- Covers the LEDs of a front signal lamp that hangs under a drone's motor, so that a pilot on the ground can tell nose from tail.
- The light must leave sideways as well as down.
- Datum: the centre of the lamp's circuit board, which is 61 x 18 mm with round ends.
- Clamped over a 1 mm rubber gasket by two M3 screws, 25 mm to either side. Their heads are 5.5 mm wide.
- The gasket's window, 11.6 x 36 mm, must lie inside the lens's hollow.
- Room below the board: 15 mm.
- It meets spray, grit, sunlight and the odd knock on landing.
- 600 a year in red, and 600 in green for the tail.

Knocks and screw pressure rule out brittle acrylic, so the lens is moulded in polycarbonate. One mould serves both colours, which makes 1200 shots a year.

A flat cover would send the light mostly down. I raise a dome 11 mm high, 42 mm long and 17.4 mm wide, so light also leaves through its sides. Its flanks lean 5 degrees for release, and the top edge is rounded to 4 mm, which sheds knocks and grit.

The wall is 1.8 mm in dome and foot alike, so it cools evenly and shows no sink marks. The hollow measures 13.8 x 38.4 mm at the foot and clears the gasket's window all round.

The foot repeats the board's 61 x 18 mm outline. The dome ends 21 mm from the centre and the screw heads begin at 22.25 mm, so the heads sit flat. The 3.2 mm holes leave the screws a little play, as polycarbonate cracks where a thread presses on it.

The model, in CadQuery:

```python
"""Red lens, drawn upside down: on the drone its dome points down. The origin is in line with the board's centre, on the foot's face that presses the gasket."""

import cadquery as cq

LAMP_L = 61
LAMP_W = 18
LAMP_SCREW = 25
LENS_L = 42
LENS_H = 11
LENS_WALL = 1.8
LENS_HOLES = [(0, LAMP_SCREW), (0, -LAMP_SCREW)]


def lamp_plate(thickness):
    return (
        cq.Workplane("XY")
        .slot2D(LAMP_L, LAMP_W, 90)
        .pushPoints(LENS_HOLES)
        .circle(1.6)
        .extrude(thickness)
    )


def lens_dome(inset):
    outline = (
        cq.Sketch()
        .rect(LAMP_W - 0.6 - 2 * inset, LENS_L - 2 * inset)
        .vertices()
        .fillet(6 - inset)
    )
    return (
        cq.Workplane("XY")
        .placeSketch(outline)
        .extrude(LENS_H - inset, taper=5)
        .faces(">Z")
        .edges()
        .fillet(4 - inset)
    )


result = lamp_plate(LENS_WALL).union(lens_dome(0)).cut(lens_dome(LENS_WALL))
```
